Sixty a year: the housing at the upper end of a monitor arm, in which the tray's pin turns. Take its top face and bore axis as zero.

A 30 × 60 steel tube comes up from one side at 49° and is welded on. Its middle line would meet the axis 22 below the top face.

Two flanged bushes are pressed in, one from each end: 20 bore, 23 outside, 10 long plus a flange of 1.5 that is 30 across. Below the lower one a washer of 1, a spring of 1.5 and a stop disc of 5 turn with the pin. The disc is 40.6 across. Its two hard fingers must strike a fixed face 21 from the axis, on the left when looking outward along the arm from above.

Expect 45 N m of tilt from the tray and a leaning hand, and 32 N m against the stop.

The tube sets the height. Cut upright, its end is 60 / cos 49° = 91.5 mm tall. The sleeve is 109.5 mm high, which covers that and leaves room below for the stop. The bushes then stand about 90 mm apart, and the 45 N m of tilt loads each with only 500 N.

It is turned from 42CrMo4 bar to 56 mm in diameter, as the hard fingers strike the sleeve itself. This steel hardens and can crack beside a weld made cold, so the sleeve is heated to about 250 °C before the tube is welded on, and the arm is stress-relieved at about 550 °C straight afterwards. One 23 mm bore runs right through and is reamed last, as the weld pulls on one side, so both bushes line up. A flat milled 22 mm from the axis is 35 mm wide, enough for the 30 mm tube and its welds, and leaves 10.5 mm of wall to the bore.

At the lower end a 9 mm step is milled away, leaving a segment that begins 21 mm from the axis. The 9 mm are the flange, washer, spring and disc together, so the disc ends flush. The segment is the stop, and the round disc turns 0.7 mm clear of it.

The part in build123d (millimetres):

```python
"""Arm sleeve.

Its lower end lies at z = 0 and its top face, the brief's zero, at z = 109.5. The arm's tube comes from -x.
"""

from types import SimpleNamespace as Sizes
from build123d import *

UP = (0, 0, 1)
DOWN = (0, 0, -1)
CUT = Mode.SUBTRACT
LOW = (Align.CENTER, Align.CENTER, Align.MIN)


def pm(half, middle=0):
    """The two values that lie half to each side of the middle."""
    return (middle - half, middle + half)


def frame(origin, z, x=None):
    return Plane(origin, x_dir=x, z_dir=z).location


SLEEVE = Sizes(d=56, z=(636, 745.5), flat=22, stop=90)
BUSH = Sizes(bore=20, d=23, length=11.5, flange=30, t=1.5)
SHIM_T = 1
SPRING = Sizes(d=40, bore=20.4, t=1, free=2.3, fitted=1.5)  # 940 N: each pivot holds 2 N m
STOP = Sizes(t=5, r=20.3, wall=21, finger=15, square=14, seat=4.6, play=0.25)
STEP = BUSH.t + SHIM_T + SPRING.fitted + STOP.t


def block(x, y, z, mode=Mode.ADD, r=0, along=Axis.Z):
    """A box between these limits; r rounds the edges that run along one axis."""
    x, y, z = sorted(x), sorted(y), sorted(z)
    box = Solid.make_box(x[1] - x[0], y[1] - y[0], z[1] - z[0], Plane((x[0], y[0], z[0])))
    add(box.fillet(r, box.edges().filter_by(along)) if r else box, mode=mode)


def pins(d, points, way, length, mode=Mode.ADD):
    with Locations(*[frame(p, way) for p in points]):
        Cylinder(d / 2, length, align=LOW, mode=mode)


def disc(d, z, mode=Mode.ADD):
    """A cylinder on the z axis between two heights."""
    pins(d, [(0, 0, min(z))], UP, abs(z[1] - z[0]), mode)


def lead_in(d, points, way, size=0.5):
    """A 45 degree chamfer at the mouth of a bore."""
    with Locations(*[frame(p, way) for p in points]):
        Cone(d / 2 + size, d / 2, size, align=LOW, mode=CUT)


def bush_seat(high):
    disc(BUSH.d, (0, high), CUT)  # H7; the rolled bushes bring their own oversize
    lead_in(BUSH.d, [(0, 0, STEP)], UP)
    lead_in(BUSH.d, [(0, 0, high)], DOWN)


high = SLEEVE.z[1] - SLEEVE.z[0]
with BuildPart() as sleeve:
    disc(SLEEVE.d, (0, high))
    chamfer(sleeve.edges().filter_by(GeomType.CIRCLE), 0.5)
    block((-SLEEVE.d, -SLEEVE.flat), pm(SLEEVE.d), (0, high), CUT)
    block(pm(SLEEVE.d), (-SLEEVE.d, STOP.wall), (0, STEP), CUT)
    bush_seat(high)

result = sleeve.part
```
